- Closes a round opening in a robot arm's belt cover, over the end of a pulley.
- The opening is 22 mm across and 7 mm deep, then steps down to a 19 mm through hole. Its mouth has a 0.5 mm chamfer.
- The plug must end flush with the cover, since leaves and stems brush past.
- Dust and drips must stay out. The belt runs behind the cover.
- No load beyond a knock or a thumb's push.
- It stays in for the life of the cover.
- 40 a year.

Since the plug is never taken out, it needs no thread or clip. I turn it from aluminium 6061 bar and glue it in.

It is 21.96 mm across, 0.04 mm less than the bore. It slides in by hand, stays centred and leaves a thin, even film of glue. A press fit would hold as well, but it would ask for a tighter bore in the cover.

The step behind the bore is 1.5 mm wide and stops the plug. At 7 mm thick it fills the bore to its mouth and ends flush, and a thumb's push goes into the step, not the glue. A 0.5 mm chamfer leads it in, and the outer edge is broken by 0.3 mm. The outer face has a dimple 9 mm across and 2 mm deep.

The model, in CadQuery:

```python
"""Cheek plug."""

import cadquery as cq

LEAD = 0.5  # lead-in chamfer on seats and spigots
EYE_D = 22
EYE_T = 7

d, w = EYE_D, EYE_T
result = (
    cq.Workplane("XY")
    .circle((d - 0.04) / 2)
    .extrude(w)
    .faces("<Z")
    .edges()
    .chamfer(LEAD)
    .faces(">Z")
    .edges()
    .chamfer(0.3)
    .faces(">Z")
    .workplane(origin=(0, 0, w))
    .hole(9, 2)
)
```
